Design the visible front of a ball launcher's head, with the hole through which the balls leave. All x values are in mm forward of the head's centre, along the shot line.

Behind it a barrel, 47 mm outside and 43.6 mm inside, ends at x 71 and rolls 90° each way. The face has to carry this front end, a few newtons, and nothing else keeps the barrel from sliding forward. Around the face lies a clear ring with a 108 mm opening at the front; the ring has an inner shelf at x 75.5, from radius 52.4 outward, and is to be held by it. Behind both is a circuit board, x 70 to 71.6, with a 53.6 mm hole and four holes for 2.2 mm screws at radius 34, on the diagonals. A light beam from this board crosses the muzzle from side to side just in front of the barrel, below x 73.4.

Returned balls strike the face. No screws may be seen. 10,000 a year.

No screw may show, so the board is screwed to the face from behind. Four bosses 5.4 mm across reach back toward the board, and the same screws clamp the clear ring between board and face. For this the bosses are 3.7 mm long and stop 0.2 mm short of the board: at 3.9 mm, just what the ring measures from board to shelf, they could take the screws' whole pull, and a ring moulded slightly thin would stay loose. The rim, 107 mm across, lies on the ring's shelf.

ABS takes the blows of light balls and gives a good surface. A barrel that only creeps round under a few newtons can run directly in it. The socket behind the muzzle is 47.5 mm inside and starts at x 64, so about 7 mm of the barrel lies in it, with a flared mouth for assembly. A shoulder at x 71.3 keeps the barrel from sliding forward.

The ball's way widens from 43.6 mm in the barrel to 44 mm in the face, so hardly any edge faces the ball, even with the barrel's play. The front edge is rounded by 4.5 mm, which lets spinning balls leave cleanly. A slot through both sides of the socket, 3.4 mm wide at its open end and still 2.8 mm where the counting beam passes, lets the beam across. Gate marks go on the rim, which the ring covers.

The model, in CadQuery:

```python
"""Face disc. The origin is the head's centre; z points forward along the shot line, as x does in the brief, and x points to the side."""

from math import cos, radians, sin, tan
import cadquery as cq

WALL = 2.5
DRAFT = 1.0
SMALL_BOSS = 5.2
SMALL_PILOT = 1.75
PCB = 1.6
FACE_R = 54
FACE_X = 78
LIGHT_X = 70
FACE_SCREWS = [(34 * cos(radians(a)), 34 * sin(radians(a))) for a in range(45, 360, 90)]
BARREL = 47
BARREL_FRONT = 71

back, socket = FACE_X - WALL, BARREL / 2 + 0.23
face = (
    cq.Workplane("XZ")
    .polyline([
        (FACE_R - 0.4, back),
        (FACE_R - 0.45, FACE_X - 0.2),
        (22.3, FACE_X + 0.5),
        (22, BARREL_FRONT + 0.3),
        (socket, BARREL_FRONT + 0.3),
        (socket + 0.07, 64.5),
        (socket + 0.4, 64),
        (26, 64),
        (26.2, back),
    ])
    .close()
    .revolve(360, (0, 0), (0, 1))
    .edges(">Z")
    .fillet(4.5)
)

boss_r = (SMALL_BOSS + 0.2) / 2
boss_length = back - LIGHT_X - PCB - 0.2  # 0.2 short of the board, so that the screws clamp the ring
for x, y in FACE_SCREWS:
    boss = cq.Solid.makeCone(
        boss_r,
        boss_r - boss_length * tan(radians(DRAFT)),
        boss_length,
        cq.Vector(x, y, back),
        cq.Vector(0, 0, -1),
    )
    face = face.union(cq.Workplane(obj=boss))

pilots = (
    cq.Workplane("XY", origin=(0, 0, LIGHT_X + PCB))
    .pushPoints(FACE_SCREWS)
    .circle(SMALL_PILOT / 2)
    .extrude(5.5)
)

# way for the ball counter's beam
beam_slot = (
    cq.Workplane("YZ", origin=(-27, 0, 0))
    .polyline([(-1.7, 63), (1.7, 63), (1.4, 73.4), (-1.4, 73.4)])
    .close()
    .extrude(54)
)

result = face.cut(pilots).cut(beam_slot)
```
